This part closes the housing of a small lock actuator and carries the front end of its hollow output hub. Measured from the hub's axis, the housing's rim is a 28.5 mm circle with a neck 12.4 mm wide that ends at x = 17 mm; the round is cut away where x exceeds 9.9 and y exceeds 6.8 mm. The rim has two 2.06 mm dowels at (0, ±12.75) and M1.6 threads at (-7.49, ±10.32) and (15, ±4.5). The hub's journal is 13.54 mm across and ends 1.3 mm above the rim, and the cover must stay below that end. A 14 x 20 mm thrust shim lies against the inner face. At worst, when someone turns the lock by key, the hub pushes about 65 N sideways and 42 N outward. It works indoors, and 50,000 are needed a year.

The cover is a bearing as well as a lid, so the position of its centre hole matters most. I stamp it from 0.8 mm DC01 steel and zinc plate it. That leaves the hub 0.5 mm proud, and the journal pressure at worst is 65 / (13.6 x 0.8) = 6 MPa, which is low for slow, greased turning.

The centre hole is reamed to 13.6 mm, giving the hub 0.06 mm of play. The dowel holes are 2.1 mm and do the centring. The four screw holes are 1.8 mm, so the screws only clamp and can't pull the bearing aside.

The outline follows the housing, with rounded corners. A dowel hole leaves just 14.25 - 12.75 - 1.05 = 0.45 mm to the rim. Piercing would bulge so thin a web, so the holes near the edge are drilled after blanking, in the same jig that holds the cover for reaming.

The part in CadQuery (millimetres):

```python
"""Cover."""

import math
import cadquery as cq

HEAD_R = 14.25
NECK_END, NECK_HALF = 17.0, 6.2
NOTCH_X, NOTCH_Y = 9.9, 6.8
NOTCH_R, SHOULDER_R, NECK_ROOT_R, LEDGE_R, NECK_END_R = 1.2, 2.0, 1.5, 0.4, 0.6
COVER_T = 0.8
BOLT_R = 12.75
RIM_SCREW_ANGLE = 126
NECK_SCREW_X, NECK_SCREW_Y = 15.0, 4.5
DOWEL_HOLE = 2.1
CLEAR_D = 1.8
JOURNAL_D = 13.6


def polar(r, degrees):
    return (r * math.cos(math.radians(degrees)), r * math.sin(math.radians(degrees)))


DOWELS = [(0, BOLT_R), (0, -BOLT_R)]
RIM_SCREWS = [polar(BOLT_R, RIM_SCREW_ANGLE), polar(BOLT_R, -RIM_SCREW_ANGLE)]
COVER_SCREWS = RIM_SCREWS + [(NECK_SCREW_X, NECK_SCREW_Y), (NECK_SCREW_X, -NECK_SCREW_Y)]


def corner_near(x, y):
    return cq.selectors.NearestToPointSelector((x, y, COVER_T / 2))


def head_plate(neck_end=NECK_END):
    """The keyhole that housing and cover share, with the notch above the neck."""
    neck = cq.Workplane("XY").box(neck_end, 2 * NECK_HALF, COVER_T, centered=(False, True, False))
    notch = (
        cq.Workplane("XY")
        .box(HEAD_R, HEAD_R, COVER_T, centered=False)
        .translate((NOTCH_X, NOTCH_Y, 0))
    )
    return (
        cq.Workplane("XY")
        .circle(HEAD_R)
        .extrude(COVER_T)
        .union(neck)
        .cut(notch)
        .edges("|Z").edges(corner_near(NOTCH_X, NOTCH_Y)).fillet(NOTCH_R)
        .edges("|Z").edges(corner_near(NOTCH_X, BOLT_R)).fillet(SHOULDER_R)
        .edges("|Z").edges(corner_near(BOLT_R, -NECK_HALF)).fillet(NECK_ROOT_R)
        .edges("|Z")
        .edges(corner_near(BOLT_R, NECK_HALF) + corner_near(BOLT_R, NOTCH_Y))
        .fillet(LEDGE_R)
        .edges("|Z").edges(">X").fillet(NECK_END_R)
    )


cover = (
    head_plate()
    .faces(">Z")
    .workplane(origin=(0, 0, 0))
    .hole(JOURNAL_D)
    .pushPoints(DOWELS)
    .hole(DOWEL_HOLE)
    .pushPoints(COVER_SCREWS)
    .hole(CLEAR_D)
)

result = cover
```
